This small countershaft passes the motor's power through the bearing plate of a handheld plastic welding extruder, at 3,733 rpm and up to 1.07 N m, in grease; 3,000 are needed a year. Measured rearward from the plate's front face, it drives a 56-tooth wheel of module 0.8 and 20°, shifted by -0.35, which lies from -9 to -1 mm on an axis 27.6 mm away and must turn 13/56 as fast, while another gear's flat face crosses the shaft's line at -13 mm. The plate holds a 608 bearing (8 mm bore) from 1.5 to 8.5 mm, the driving wheel's hub, 7.5 mm in bore with a 2 mm keyway, follows to 16.5 mm, and a 626 bearing (6 mm bore) sits from 18 to 24 mm.

There is no room for a bearing ahead of the pinion: another gear crosses the axis at -13 mm, and the teeth must reach -9 mm. So the pinion overhangs, and I end the shaft at -10 mm, 3 mm clear of that gear.

At 1.07 N m the teeth push with 219 N, 10 mm ahead of the first bearing's middle. The tail bearing, 16 mm behind that, holds against it with 137 N. At the keyway's front end, 11 mm from the tail bearing, this bends the 6.3 mm left under the key with about 60 MPa. Case-hardened 16MnCr5 has ample reserve.

The 13 teeth are cut into the shaft and shifted by 0.35 against undercut. Their roots are then 8.96 mm across, just over the 8.9 mm body, so the hob runs out without touching it.

Behind the pinion the diameters only fall: 8.9, 8, 7.5 and 6 mm. Bearing, wheel and tail bearing therefore all go on from the rear, each past seats smaller than its own.

The driving wheel's seat has what both bearing seats have: a run-out for the grinding wheel beside its shoulder, at 8.5 mm. Without it, the grinding would stop short of the shoulder, and the stock left there could hold the hub off the bearing. The groove is 1 mm wide and 7.1 mm across, and ends 0.3 mm ahead of the keyway. The tail bearing's 137 N, 12.5 mm away, bends it with about 49 MPa, less than the shaft bears at the keyway.

The model, in CadQuery:

```python
"""Fast pinion shaft."""

import math
import cadquery as cq

STAGES = [(1, 52, 12, 0.35), (0.8, 56, 13, 0.35), (0.6, 80, 20, 0)]  # module, wheel's teeth, pinion's teeth, pinion's shift; from the screw to the motor
BACKLASH = 0.08
PLATE_X = 268
PLATE_T = 8.5
COVER_ROOM = 9.5
SLOW_WHEEL_X = 257
BEARINGS = {"6003": (17, 35, 10, 22.8), "608": (8, 22, 7, 12.5), "626": (6, 19, 6, 10.2)}  # bore, outside, width, over the inner ring
WHEELS = [(15, 22, 14, 2), (10, 18, 10, 2), (7.5, 12, 8, 1.2)]  # bore, hub, length, length of the hub before the teeth
KEYS = [(5, 12, 3, 2.3), (3, 8, 1.8, 1.4), (2, 6, 1.2, 1)]  # DIN 6885 A: width, length, depth in the shaft, depth in the hub
LEAD_IN = 0.5
RELIEF_W = 1
RELIEF_DEPTH = 0.2
CENTRE_D = 3
SEAT_FIT, JOURNAL_FIT = 0.01, 0.006  # m5 on the wheel's seat; k5 on the two bearing journals
COVER_X = PLATE_X + PLATE_T
FAST_WHEEL_X = COVER_X
KEY_X = FAST_WHEEL_X + WHEELS[2][2] / 2 + 0.3


def polar(radius, angle):
    return radius * math.cos(math.radians(angle)), radius * math.sin(math.radians(angle))


def spur(module, teeth, shift, z0, z1):
    """Involute teeth of 20 degrees, the first one on x."""
    pitch, alpha = module * teeth / 2, math.radians(20)
    base, root, tip = pitch * math.cos(alpha), pitch + module * (shift - 1.25), pitch + module * (shift + 1)
    thick = module * (math.pi / 2 + 2 * shift * math.tan(alpha)) - BACKLASH / 2

    def involute(angle):
        return math.tan(angle) - angle

    def half(r):
        return math.degrees(thick / (2 * pitch) + involute(alpha) - involute(math.acos(min(base / r, 1))))

    def point(r, side, tooth):
        return polar(r, 360 * tooth / teeth + side * half(r))

    middle = 0.6 * base + 0.4 * tip
    outline = cq.Workplane("XY", origin=(0, 0, z0)).moveTo(*point(root, -1, 0))
    for k in range(teeth):
        if k:
            outline = outline.lineTo(*point(root, -1, k))
        outline = (
            outline.lineTo(*point(base, -1, k))
            .threePointArc(point(middle, -1, k), point(tip, -1, k))
            .threePointArc(point(tip, 0, k), point(tip, 1, k))
            .threePointArc(point(middle, 1, k), point(base, 1, k))
            .lineTo(*point(root, 1, k))
        )
    return outline.close().extrude(z1 - z0)


def centre_hole(z, way):
    """A centre hole from the level z toward +z (way 1) or -z (-1)."""
    return cq.Workplane(obj=cq.Solid.makeCone(
        CENTRE_D / 2, 0, CENTRE_D * math.sqrt(3) / 2, cq.Vector(0, 0, z), cq.Vector(0, 0, way)
    ))


(bore, _, width, _), (tail_bore, _, tail_width, _) = BEARINGS["608"], BEARINGS["626"]
journal, seat, tail = bore + JOURNAL_FIT, WHEELS[2][0] + SEAT_FIT, tail_bore + JOURNAL_FIT
front, shoulder, rear = SLOW_WHEEL_X + 1 - PLATE_X, PLATE_T - width, PLATE_T + COVER_ROOM
end = rear + tail_width

# diameter, z; with the grinding wheel's run-out beside the shoulders of both bearings and the fast wheel
profile = [
    (0, front),
    (bore + 0.9, front),
    (bore + 0.9, shoulder),
    (bore - 2 * RELIEF_DEPTH, shoulder),
    (bore - 2 * RELIEF_DEPTH, shoulder + RELIEF_W),
    (journal, shoulder + RELIEF_W),
    (journal, PLATE_T),
    (WHEELS[2][0] - 2 * RELIEF_DEPTH, PLATE_T),
    (WHEELS[2][0] - 2 * RELIEF_DEPTH, PLATE_T + RELIEF_W),
    (seat, PLATE_T + RELIEF_W),
    (seat, rear - 0.2),
    (seat - 2 * 0.2, rear),
    (tail_bore - 2 * RELIEF_DEPTH, rear),
    (tail_bore - 2 * RELIEF_DEPTH, rear + RELIEF_W),
    (tail, rear + RELIEF_W),
    (tail, end - LEAD_IN),
    (tail - 2 * LEAD_IN, end),
    (0, end),
]
shaft = (
    cq.Workplane("XZ")
    .polyline([(d / 2, z) for d, z in profile])
    .close()
    .revolve(360, (0, 0, 0), (0, 1, 0))
)

module, _, teeth, shift = STAGES[1]
shaft = shaft.union(spur(module, teeth, shift, front, -0.5))

# the closed keyway of the fast wheel
key_width, key_length, key_depth, _ = KEYS[2]
keyway = (
    cq.Workplane("YZ", origin=(WHEELS[2][0] / 2 - key_depth, 0, KEY_X - PLATE_X))
    .slot2D(key_length, key_width, 90)
    .extrude(key_width)
)
shaft = shaft.cut(keyway).cut(centre_hole(front, 1)).cut(centre_hole(end, -1))

result = shaft
```
